In a robot vacuum the suction fan stands on rubber mounts above an air duct. The gap between them must be closed without passing on the fan's hum.
- Duct: a flat plastic top with a round hole, 34 across.
- Fan inlet: a flat rim on the same axis, 32 inside and 42 outside, 2.8 above the duct's top.
- The nearest obstacle is a screw head on the duct, 25 from the axis.
- The fan is lowered straight down in assembly and must lift off again for service.
- Dry, filtered air at room temperature.
- 50,000 a year.

A soft ring between the two flat faces seals the gap and hardly couples them. Foam does this at low force, so the fan still rests on its rubber mounts.

The ring is 4 mm thick when free. In the gap of 2.8 it is squeezed by 30 %, enough to follow both faces if the fan sits slightly askew. Its bore is 34, like the duct's hole, so no foam hangs into the air stream. Outside it is 44, which covers the fan's rim with 1 mm to spare and bears on it over a width of 4.

It is a flat shape of even thickness, so it is die cut from adhesive-backed sheet. The adhesive holds it on the duct, and the fan lifts off without tearing it.

The part in FreeCAD (millimetres):

```python
"""Fan ring."""

import FreeCAD as App
import Part
from FreeCAD import Vector

FAN_RING = (44, 34, 4)

ring = Part.makeCylinder(FAN_RING[0] / 2, FAN_RING[2])
bore = Part.makeCylinder(FAN_RING[1] / 2, FAN_RING[2])

result = ring.cut(bore)
Part.show(result)
```
